Users of a handheld instrument read and press its front through this outer skin, which also keeps dust out of the keys. It is stuck to a smoked film, 50 by 80 mm, that has a 13.5 mm square cut-out round each key. With places from the middle and the lower edge, switch buttons 3.5 mm across stand at (−14.5, 32), (0, 32), (14.5, 32) and (−14.5, 17). Their ends project 0.25 mm in front of the film and travel back 0.25 mm at 1 N. A display with digits 9 mm high, in a housing 36.5 by 14 mm, shows at (0, 56.6); lamps 2.9 mm across show at (±12, 45.7), (0, 45.7) and (14.5, 17). A finger should need no more than 4 N. Volume: 2,000 a year.

One skin has to seal the keys and still bend at each press. I use polycarbonate film, 0.254 mm thick, which embosses cleanly. It is formed over a tool and then trimmed to 50 by 80 mm.

Each key is a raised pad, 10 mm square with 1.3 mm corners. The height matters most. At 0.35 mm, the pad's underside clears the resting button by 0.1 mm, so at nominal sizes the switch is not held down. After the button's 0.25 mm of travel the pad lies level with the skin round it, so a hard push goes into the front as well as into the switch. The pad's walls slope at 45°, which the film can follow without tearing.

The display gets an opening of 37.4 by 16.2 mm and each lamp one of 2.8 mm; the smoked film behind closes them. The film's stiffness adds to the switch's 1 N. I estimate 2.6 to 3.5 N at the finger, which has to be tested.

The part in build123d (millimetres):

```python
"""Overlay. Each embossed pad flexes onto the button of a switch, which bottoms with the pad level with the face: the face takes a hard push."""

from math import radians, tan
from build123d import *

CASE_H = 80
OVERLAY_W, OVERLAY_R = 50, 0.5
FILM = 0.254
WINDOW_AT, WINDOW_W, WINDOW_H, WINDOW_R = (0, 56.6), 37.4, 16.2, 0.8
KEY, KEY_R, KEY_PITCH, KEY_ROWS, EMBOSS, EMBOSS_DRAFT = 10, 1.3, 14.5, (32, 17), 0.35, 45
KEYS = [(i * KEY_PITCH, KEY_ROWS[0]) for i in (-1, 0, 1)] + [(-KEY_PITCH, KEY_ROWS[1])]
LAMP_SPOT, LAMP_PITCH, LAMP_ROW = 2.8, 12, 45.7
LAMPS = [(i * LAMP_PITCH, LAMP_ROW) for i in (-1, 0, 1)] + [(KEY_PITCH, KEY_ROWS[1])]
EMBOSS_WALL = FILM * tan(radians(90 - EMBOSS_DRAFT) / 2)


def overlay_blank():
    with BuildSketch() as blank:
        RectangleRounded(OVERLAY_W, CASE_H, OVERLAY_R, align=(Align.CENTER, Align.MIN))
        with Locations(WINDOW_AT):  # the window film closes these openings
            RectangleRounded(WINDOW_W, WINDOW_H, WINDOW_R, mode=Mode.SUBTRACT)
        with Locations(*LAMPS):
            Circle(LAMP_SPOT / 2, mode=Mode.SUBTRACT)
    return blank.sketch


def key_pads(inset):
    with BuildPart() as pads:
        with BuildSketch(), Locations(*KEYS):
            RectangleRounded(KEY - 2 * inset, KEY - 2 * inset, KEY_R - inset)
        extrude(amount=EMBOSS, taper=EMBOSS_DRAFT)
    return pads.part


with BuildPart() as overlay:
    extrude(overlay_blank(), amount=FILM)
    with Locations((0, 0, FILM)):
        add(key_pads(0))
    add(key_pads(EMBOSS_WALL), mode=Mode.SUBTRACT)

result = overlay.part
```
